- Cushions the back of a child's hand against the underside of a flat back plate in a wearable toy.
- Datum: x forward along the plate, y toward the thumb from the centre line.
- Side walls: inner faces at y = ±52.5, each 3 mm thick. Openings 8.2 mm long and 3.2 mm high, directly under the plate, at x = 28.5 (thumb side) and x = 59 (other side). Above each opening a tab of the plate stands 2.9 mm out of the wall.
- Two upright grip sheets, 3 mm thick, pass up through the pad's layer at x = 50.3 and 59.7, from y = 41 to the thumb-side wall.
- The plate has a 15 mm hole at x = 55, y = 3, with a hook in it. An elastic band, 1.2 mm thick, passes under the hook in the pad's layer, comes up through the hole and runs round the grip sheets above the plate. It is put on after the pad and the grip.
- The plate's rear edge is at x = 10, with an 11 mm corner radius on the little-finger side. Other pieces come through it from x = 117 on.
- The hand presses with up to 40 N. Skin contact, indoors.
- 5,000 a year.

Even 40 N spread over 76 × 75 mm is only 7 kPa, so soft foam will do. The wall openings are 3.2 mm high, which settles a 3 mm sheet. It is cut on a steel-rule die: one stroke gives outline and slots, with no scorched edge against the skin.

The pad runs from x = 12 to 88 and is 104.8 mm wide, 0.1 mm clear of each wall. Its rear corner on the little-finger side has a 10 mm radius, to stay inside the plate's. An 8 mm tab on each side passes through the wall and ends level with the plate's own tab, 2.9 mm outside, so the two can be tied together.

Two slots, 3.2 mm wide and open at the thumb edge, let the grip sheets through. They run on to y = −5, just past the hole round the hook. The foam between them stays as a 6.2 mm tongue, which can be pressed down while the band is hooked on.

CAD program (CadQuery, mm):

```python
"""Inner pad."""

import cadquery as cq

MDF = 3  # up to 0.2 over or under
PAD = 3
PLAY = 0.2  # slot over tab
GROOVE = 1.5
TAB_HEAD = 1.4
TAB_R = 1.2
TAB_PROUD = GROOVE + TAB_HEAD
INSIDE = 52.5  # centre to each wall
THUMB_WALL_TAB_X = 28.5
OUTER_WALL_TAB_X = 59
PAD_TAB = 8
HOOK_AT = (55, 3)
INNER_PAD = [(88, 52.4), (12, 52.4), (12, -52.4), (88, -52.4)]
INNER_PAD_R = 10
PAD_SLOT_END = -5
GRIP_X = HOOK_AT[0]
GRIP_BEAM = 6  # plywood between the two grip sheets
CORE_PITCH = MDF + GRIP_BEAM + 2 * PLAY
CORE_X = (GRIP_X - CORE_PITCH / 2, GRIP_X + CORE_PITCH / 2)

tabs = (
    cq.Workplane("XY")
    .pushPoints([(THUMB_WALL_TAB_X, INSIDE), (OUTER_WALL_TAB_X, -INSIDE)])
    .rect(PAD_TAB, 2 * (MDF + TAB_PROUD))
    .extrude(PAD)
    .edges("|Z")
    .fillet(TAB_R)
)

slots = (
    cq.Workplane("XY")
    .pushPoints([(x, INSIDE) for x in CORE_X])
    .rect(MDF + PLAY, 2 * (INSIDE - PAD_SLOT_END) + PLAY)
    .extrude(PAD)
)

pad = (
    cq.Workplane("XY")
    .polyline(INNER_PAD)
    .close()
    .extrude(PAD)
    .edges("|Z")
    .edges("<X")
    .edges("<Y")
    .fillet(INNER_PAD_R)
    .union(tabs)
    .cut(slots)
)

result = pad
```
